- Closes the top of a small tracked robot's base and carries its removable head. Datum: desk under the middle; x across, y rearward, z up, in mm.
- Meets the lower hull at z 17.8, outline 41 x 80. Four 2 mm screws come up through it at x ±16.2, y ±11 and reach 5 mm past the joint.
- The head's flat underside, from y -20 to 22, rests on a deck at z 38. A hand may push it down with 50 N.
- A connector, 21 x 5 with rounded ends, stands up through the deck at the middle.
- Inside, plugs on the circuit board reach z 30.4.
- A light strip, 33 x 5, with three LEDs 1.5 high at 10 pitch, must glow through the front.
- At the stern: USB-C socket at x 5.5, z 23.4, a switch lever at x -7, z 23.7, and a charge lamp's window at x -1.2, z 23. Here a panel of the lower hull, 26.8 wide and flush with the outside, rises past the joint to z 23.4.
- Up to 50 °C; 300 a year.

I print this shell in ABS, standing on its joint face. The roof then needs supports, and so does the top edge of the 27.2 mm notch in the stern. They touch only the inside and that edge, which faces down onto the lower hull's panel, and the visible faces stay clean.

The push must not rest on a 2 mm deck alone. Four 5 mm bosses run from the deck's underside to the joint, webbed to the side walls, and stand as columns: 12.5 N on the 16 mm² round the screw hole's mouth is 0.8 MPa. The same bosses take the screws in pilot holes 6.5 mm deep.

The deck clears the plugs, and slopes of 32 degrees in front and 28 degrees behind take away height where the head needs no support. The front slope carries a raised pad, 34 x 16 mm and 3.2 mm proud. It is hollowed to a 2 mm wall, so the LEDs shine across a small air gap into white plastic and their light spreads.

The connector's slot has 0.2 mm of play all round. The stern openings are shared with the lower hull, so the board's socket and lever need no threading through a hole.

The part in CadQuery (millimetres):

```python
"""Upper hull."""

import math
import cadquery as cq

WALL = 2
FIT = 0.2  # play a side between printed pieces
PILOT_D = 1.6
BOSS_D = 5
PCB_T = 1.2
HULL_W, HULL_L, HULL_R = 41, 80, 2.4
FLOOR_Z, SEAM_Z, CREASE_Z, DECK_Z, DECK_FRONT = 5, 17.8, 26, 38, -21
DECK_REAR, STERN_Z, STERN_R = 21, 28, 7
PAD_W, PAD_L, PAD_H, PAD_UP, PAD_R, PAD_TAPER, PAD_BLEND = 34, 16, 3.2, 13, 4, 35, 1.2
BUMPER_X, BUMPER_W, BUMPER_H, BUMPER_LOW, BUMPER_TOP = 15.6, 2.4, 2, 14, 25  # ribs on the stern that guard switch and socket
SIDE_X, END_Y, SOLE_Z = HULL_W / 2 - WALL, HULL_L / 2 - WALL, FLOOR_Z + WALL
SLOPE_ANGLE = math.atan2(DECK_Z - CREASE_Z, DECK_FRONT + HULL_L / 2)
SLOPE = cq.Plane((0, -HULL_L / 2, CREASE_Z), (1, 0, 0), (0, -math.sin(SLOPE_ANGLE), math.cos(SLOPE_ANGLE)))
PAD = cq.Plane(SLOPE.toWorldCoords((0, PAD_UP, 0)), SLOPE.xDir, SLOPE.zDir)
BAY_X = 13  # half width of the bay for cell and board
HULL_SCREW_X = 16.2
HULL_SCREW_Y = 11
DRIVE_PCB_Z = 20.6
USB_H = 3.2
PORT_W = 9.4
PORT_H = 3.7
SWITCH_W = 3.7
SWITCH_TRAVEL = 2
LEVER_X = 2
LEVER_Y = 1.5
BASE_USB = (5.5, 36.15)
BASE_SWITCH = (-7, 35.5)
BASE_LAMP = (-1.2, 36.8)
LAMP_HOLE = 2
PORT_Z = DRIVE_PCB_Z + PCB_T + USB_H / 2
DOCK_L = 21
DOCK_W = 5
SIDES = (1, -1)
HULL_SCREWS = [(sx * HULL_SCREW_X, sy * HULL_SCREW_Y) for sx in SIDES for sy in SIDES]


def block(xs, ys, zs):
    """A box between two values on each axis."""
    size = [abs(b - a) for a, b in (xs, ys, zs)]
    return cq.Workplane("XY").box(*size).translate(tuple(sum(span) / 2 for span in (xs, ys, zs)))


def rounded(width, length, radius):
    """A rectangle with round corners."""
    return cq.Sketch().rect(width, length).vertices().fillet(radius)


def hull_body(wall=0):
    """The hull's outer body, or the room inside it."""
    half = HULL_L / 2
    side = (
        cq.Workplane("YZ", origin=(wall - HULL_W / 2, 0, 0))
        .polyline([(-half, FLOOR_Z), (half, FLOOR_Z), (half, STERN_Z), (DECK_REAR, DECK_Z), (DECK_FRONT, DECK_Z), (-half, CREASE_Z)])
        .close()
    )
    if wall:
        side = side.offset2D(-wall)
    body = side.extrude(HULL_W - 2 * wall)
    body = body.edges("|X").filter(lambda e: e.Center().y > 0 and e.Center().z > SEAM_Z).fillet(STERN_R - wall)
    body = body.edges("|X").filter(lambda e: e.Center().y < 0 and e.Center().z > SEAM_Z).fillet(HULL_R + 0.2 - wall)
    if not wall:
        body = body.edges().filter(lambda e: abs(e.Center().x) > HULL_W / 2 - 0.1 and e.Center().z > SOLE_Z).fillet(HULL_R)
        root, crest = half - 1.5, half + BUMPER_H
        for s in SIDES:  # bumpers
            rib = (
                cq.Workplane("YZ", origin=(s * BUMPER_X - BUMPER_W / 2, 0, 0))
                .polyline([(root, BUMPER_LOW - 4.5), (crest, BUMPER_LOW), (crest, BUMPER_TOP), (root, BUMPER_TOP + 2.5)])
                .close()
                .extrude(BUMPER_W)
                .edges("|X and >Y")
                .fillet(1.5)
            )
            body = body.union(rib)
    return body


def stern_openings(depth):
    """The openings for the USB socket, the switch's lever and the charge lamp, half in each hull."""
    socket = (
        cq.Workplane("XZ", origin=(BASE_USB[0], HULL_L / 2, PORT_Z))
        .placeSketch(rounded(PORT_W, PORT_H, 1.3))
        .extrude(depth)
    )
    lever_and_lamp = (
        cq.Workplane("XZ", origin=(0, HULL_L / 2, 0))
        .moveTo(BASE_SWITCH[0], DRIVE_PCB_Z + PCB_T + SWITCH_W / 2)
        .rect(LEVER_X + SWITCH_TRAVEL + 1, LEVER_Y + 1)
        .moveTo(BASE_LAMP[0], PORT_Z - 0.4)
        .rect(LAMP_HOLE - 0.4, LAMP_HOLE)
        .extrude(depth)
    )
    return socket.union(lever_and_lamp)


hull = hull_body().cut(block((-HULL_W, HULL_W), (-HULL_L, HULL_L), (0, SEAM_Z)))
hull = hull.edges("<Z").chamfer(0.3)

# the raised pad
hull = hull.union(cq.Workplane(PAD).placeSketch(rounded(PAD_W, PAD_L, PAD_R)).extrude(PAD_H, taper=PAD_TAPER))
along_slope = cq.selectors.ParallelDirSelector(SLOPE.zDir)
slope_face = hull.faces(along_slope).faces(cq.selectors.DirectionMinMaxSelector(SLOPE.zDir, False)).val()
hull = hull.newObject(slope_face.innerWires()[0].Edges()).fillet(PAD_BLEND)
hull = hull.faces(along_slope).faces(cq.selectors.DirectionMinMaxSelector(SLOPE.zDir, True)).edges().fillet(2.5)

hull = hull.cut(hull_body(WALL))
hull = hull.cut(
    cq.Workplane(PAD)
    .workplane(offset=PAD_H - WALL)
    .placeSketch(rounded(PAD_W - 6, PAD_L - 7, 1.5))
    .extrude(-PAD_H - 1)
)

seam = cq.Workplane("XY", origin=(0, 0, SEAM_Z))
for x, y in HULL_SCREWS:
    hull = hull.union(seam.moveTo(x, y).circle(BOSS_D / 2).extrude(DECK_Z - WALL - SEAM_Z, combine=False))
    hull = hull.union(block((x, math.copysign(SIDE_X, x)), (y - BOSS_D / 2, y + BOSS_D / 2), (SEAM_Z, DECK_Z - WALL)))
# the holes that thread-forming screws cut into, with their lead-in
hull = (
    hull.copyWorkplane(cq.Workplane(cq.Plane((0, 0, SEAM_Z), (1, 0, 0), (0, 0, -1))))
    .pushPoints(HULL_SCREWS)
    .cskHole(PILOT_D, PILOT_D + 0.6, 90, depth=6.5)
)

hull = hull.cut(  # for the dock connector
    cq.Workplane("XY", origin=(0, 0, DECK_Z)).slot2D(DOCK_L + 2 * FIT, DOCK_W + 2 * FIT).extrude(-WALL)
)
hull = hull.cut(block((-BAY_X - 3 * FIT, BAY_X + 3 * FIT), (END_Y - 1, HULL_L / 2), (SEAM_Z, PORT_Z + FIT)))  # for the stern panel
hull = hull.cut(stern_openings(WALL + 1))

result = hull
```
